We need the hollow shaft that carries a clamp lever's turn to a cam, with a fine-adjustment screw running through its middle. Measure along the shaft from the cam arm's centre line. The cam ends in a tang 3 mm thick and 13 mm wide, from 11 to 21 mm; it moves 3 mm either way and tilts by 3°. A fixed housing with a 12 mm bore reaches from 30 to 46.9 mm, its last 2 mm widened for an O-ring of 12 x 1.5, and the shaft must not pull out of it. The lever, moulded in glass-filled nylon, 4.4 mm thick with an 11 mm bore, sits just outside. The screw has an M6 x 0.5 thread, then an 8 mm body that faces the cam and carries an O-ring of 6.5 x 1, which works between 33 and 39 mm. Turning takes about 0.3 N m over 130°. It lives outdoors: the two O-rings keep water from the cam, but the lever and the screw's thread lie outside them; 2,000 a year.

Lever, thread, seal and cam drive share one axis, so this is a stepped tube turned from drawn bar. Phosphor bronze runs well against the steel screw. Against the brass housing, another soft copper alloy, it could gall if dry, so the shank is greased; it turns there only slowly, by hand and under little load.

A 15 mm nose stops against the housing's inner end at 30 mm. The 11.97 mm shank turns in the housing, and the 11.08 mm end takes the lever as a press fit, which holds the shaft from the other side.

The fork's slot is 5.4 mm wide, so the tang can tilt without binding. It runs from 15 to 25 mm: the tang reaches 24 at one end of travel and still has 3 mm in the slot at the other.

The screw's O-ring must pass the slot on assembly. The bore there is 9 mm, clear of the ring, and a cone 1.5 mm long then leads it into its 8.2 mm bore. The last 10 mm carry the M6 x 0.5 thread, twenty pitches, for a smooth feel.

The part in CadQuery (millimetres):

```python
"""Elevation clamp sleeve."""

import cadquery as cq

RUN = 0.03
PRESS = 0.04
YOKE_Y = 42
TANG_Z1 = 21
FORK_W = 5.4
TANGENT_M = 6
TANGENT_TRAVEL = 3
TANGENT_BODY = 8
CLAMP_D = 12
NOSE_D = 15
NOSE_Z = 15
ELEVATION_DRIVE = dict(wall=YOKE_Y, lever=47, knob=72)
LEVER_T = 4.4
EDGE = 0.3

HOUSING_IN = 12
NUT_L = 10
FORK_END = TANG_Z1 + TANGENT_TRAVEL + 1
SEAL_BORE, FORK_BORE, SEAL_LEAD_IN = TANGENT_BODY + 0.2, 9, 1.5


def sleeve_end(drive):
    return drive["lever"] + LEVER_T


drive = ELEVATION_DRIVE

nose, lever, end = drive["wall"] - HOUSING_IN, drive["lever"], sleeve_end(drive)
mouth, throat = FORK_END + 0.5, FORK_END + 0.5 + SEAL_LEAD_IN
press_d = CLAMP_D - 1 + 2 * PRESS

# Turned body, with the nose shoulder's chamfer in the profile
sleeve = (
    cq.Workplane("XZ")
    .polyline([
        (NOSE_D / 2, NOSE_Z),
        (NOSE_D / 2, nose - EDGE),
        (NOSE_D / 2 - EDGE, nose),
        ((CLAMP_D - RUN) / 2, nose),
        ((CLAMP_D - RUN) / 2, lever),
        (press_d / 2, lever),
        (press_d / 2, end),
        (TANGENT_M / 2, end),
        (TANGENT_M / 2, end - NUT_L),
        (SEAL_BORE / 2, end - NUT_L),
        (SEAL_BORE / 2, throat),
        (FORK_BORE / 2, mouth),
        (FORK_BORE / 2, NOSE_Z),
    ])
    .close()
    .revolve(360, (0, 0, 0), (0, 1, 0))
    .faces("<Z or >Z")
    .edges()
    .chamfer(EDGE)
)

# Fork slot across the nose
slot = (
    cq.Workplane("XY", origin=(0, 0, NOSE_Z))
    .rect(2 * NOSE_D, FORK_W)
    .extrude(FORK_END - NOSE_Z)
)

result = sleeve.cut(slot)
```
